- Carries the rotor of a 16 N m stepper motor and drives a coupling. Stations run backward from the mounting face.
- Coupling: 19 mm bore, reaching 39 mm ahead of the face; key 6 x 6 x 25. Side load 200 N at 24 mm ahead; 200 N along the shaft either way.
- Front bearing: 20 x 14, from 4.5 to 18.5, held both ways. Rear bearing: 17 x 12, from 141.5 to 153.5, pushed forward by a spring.
- Rotor: toothed cores and axially magnetised rings, 25 mm bore, from 28 to 130, with a 1.5 mm ring at each end. An M25 x 1.5 nut with a tab washer clamps them from behind. All core sheets must be clocked by a 5 mm tab.
- Encoder hub: 10 mm bore, set screw at 171.5.
- The rotor runs 0.1 mm from the stator, at up to 2,000 rpm and 95 °C.
- 6,000 a year.

Magnetic steel through the rings would short their flux, so the shaft is stainless 303, which also turns well. It is turned from both ends and ground between its own centres, so that journals and rotor seat share one axis.

Diameters fall both ways from a 28 mm collar: 20 and 19 mm forward; 25, 21.5, 17 and 10 mm backward. Every part slides on from its own end. The collar backs the front bearing on one side and the rotor on the other; a snap-ring groove holds the bearing from the front.

The weakest section for torque lies under the key seat. Its 15.5 mm inner circle sees 22 MPa at 16 N m.

A groove 5 mm wide along the 25 mm seat clocks the sheets and holds the washer's tab. Reliefs 1.1 mm wide at the shoulders let the grinding wheel run out. The stub ends at 177 mm, with a 9 mm flat for the set screw.

CAD program (CadQuery, mm):

```python
"""Shaft. Non-magnetic, so that it doesn't short the magnets.

The mounting face is z = 0 and z points forward to the output end, so the brief's stations behind the face are negative here.
"""

from math import radians, tan
import cadquery as cq

FRONT_L, STACK_L, REAR_L = 22, 114, 22
STACK_FRONT, STACK_REAR = -FRONT_L, -FRONT_L - STACK_L
STACK_MID, BACK = STACK_FRONT - STACK_L / 2, STACK_REAR - REAR_L
LEAD_IN = 0.5
MODULES = 3
CORE_L = 15.5
MAGNET_T = 3
SEAT_D = 25
TAB_W = 5
TAB_FLOOR = 10.3
END_RING_T = 1.5
ROTOR_L = MODULES * (2 * CORE_L + MAGNET_T)
ROTOR_FRONT = STACK_MID + ROTOR_L / 2
SHAFT_D, SHAFT_END, SHAFT_STEP, SHAFT_CHAMFER, EDGE, CENTRE_D = 19, 39, 5, 1, 0.3, 4  # shaft end 19 h6
KEY_W, KEY_L, KEY_START, KEY_DEPTH = 6, 25, 11.5, 3.5  # key DIN 6885 A 6 x 6
FRONT_BEARING, REAR_BEARING = (20, 47, 14, 28.6), (17, 40, 12, 24.4)  # 6204 and 6203: bore, outside, width, inner ring
FRONT_BEARING_Z, REAR_BEARING_Z, JOURNAL_FIT = -18.5, BACK + 4.5, 0.005  # their rear faces; journals k5
SNAP_D = 19.2
SNAP_OUT_D = 22.7
SNAP_GROOVE_W = 1.3
SNAP_Z = FRONT_BEARING_Z + FRONT_BEARING[2]
COLLAR_D, ABUTMENT_D, ABUTMENT_L, NECK_W, NECK_DEPTH = 28, 21.5, 1, 1.1, 0.3
STUB_D = 10
STUB_END = BACK - 19
STUB_FLAT = 4.5
STUB_FLAT_L = 9


def lean(depth, draft):
    return depth * tan(radians(draft))


def turned(profile):
    """A solid of revolution through (radius, z)."""
    return cq.Workplane("XZ").polyline(profile).close().revolve(360, (0, 0, 0), (0, 1, 0))


def make_ring(outside, bore, thickness):
    return cq.Workplane("XY").circle(outside / 2).circle(bore / 2).extrude(thickness)


def shaft_steps():
    """Diameter and rear end of each step, from the output end."""
    shoulder = REAR_BEARING_Z + REAR_BEARING[2]
    return [(SHAFT_D, SHAFT_STEP), (FRONT_BEARING[0] + JOURNAL_FIT, FRONT_BEARING_Z), (COLLAR_D, ROTOR_FRONT + END_RING_T), (SEAT_D, shoulder + ABUTMENT_L),
            (ABUTMENT_D, shoulder), (REAR_BEARING[0] + JOURNAL_FIT, REAR_BEARING_Z - 0.7), (STUB_D, STUB_END)]


def shaft_profile():
    """Radius and station of each corner, with a lead-in on every step that something is pushed over."""
    (end, step), (journal, bearing), (collar, ring), (seat, nut), (abutment, shoulder), (rear, wall), (stub, tail) = [(d / 2, z) for d, z in shaft_steps()]
    return [(end - SHAFT_CHAMFER, SHAFT_END), (end, SHAFT_END - SHAFT_CHAMFER), (end, step), (journal, step - 2 * LEAD_IN), (journal, bearing),
            (collar - EDGE, bearing), (collar, bearing - EDGE), (collar, ring + EDGE), (collar - EDGE, ring), (seat, ring),
            (seat, nut + SHAFT_CHAMFER), (seat - SHAFT_CHAMFER, nut), (abutment, nut), (abutment, shoulder + EDGE), (abutment - EDGE, shoulder),
            (rear, shoulder), (rear, wall + LEAD_IN), (rear - LEAD_IN, wall), (stub, wall), (stub, tail + EDGE), (stub - EDGE, tail)]


def shaft_necks():
    """Diameter and rear end of the grinding relief at each shoulder that something seats on."""
    steps = shaft_steps()
    return [(steps[1][0], steps[1][1]), (steps[3][0], steps[2][1] - NECK_W), (steps[5][0], steps[4][1] - NECK_W)]


point = lean(CENTRE_D / 2, 60)
shaft = turned([(0, SHAFT_END - point), (CENTRE_D / 2, SHAFT_END), *shaft_profile(), (CENTRE_D / 2, STUB_END), (0, STUB_END + point)])
for d, z in shaft_necks():
    shaft = shaft.cut(make_ring(d + 1, d - 2 * NECK_DEPTH, NECK_W).translate((0, 0, z)))
shaft = shaft.cut(make_ring(SNAP_OUT_D, SNAP_D, SNAP_GROOVE_W).translate((0, 0, SNAP_Z)))

keyway = (
    cq.Workplane("ZX")
    .workplane(offset=SHAFT_D / 2 - KEY_DEPTH)
    .center(KEY_START + KEY_L / 2, 0)
    .slot2D(KEY_L, KEY_W)
    .extrude(KEY_W)
)
tab_groove = (
    cq.Workplane("ZX")
    .workplane(offset=TAB_FLOOR)
    .center((ROTOR_FRONT + REAR_BEARING_Z) / 2, 0)
    .slot2D(ROTOR_FRONT - REAR_BEARING_Z + TAB_W, TAB_W)
    .extrude(TAB_W)
)
stub_flat = (
    cq.Workplane("XY")
    .box(STUB_D, 1, STUB_FLAT_L, centered=(True, False, False))
    .translate((0, STUB_FLAT, STUB_END))
)

result = shaft.cut(keyway).cut(tab_groove).cut(stub_flat)
```
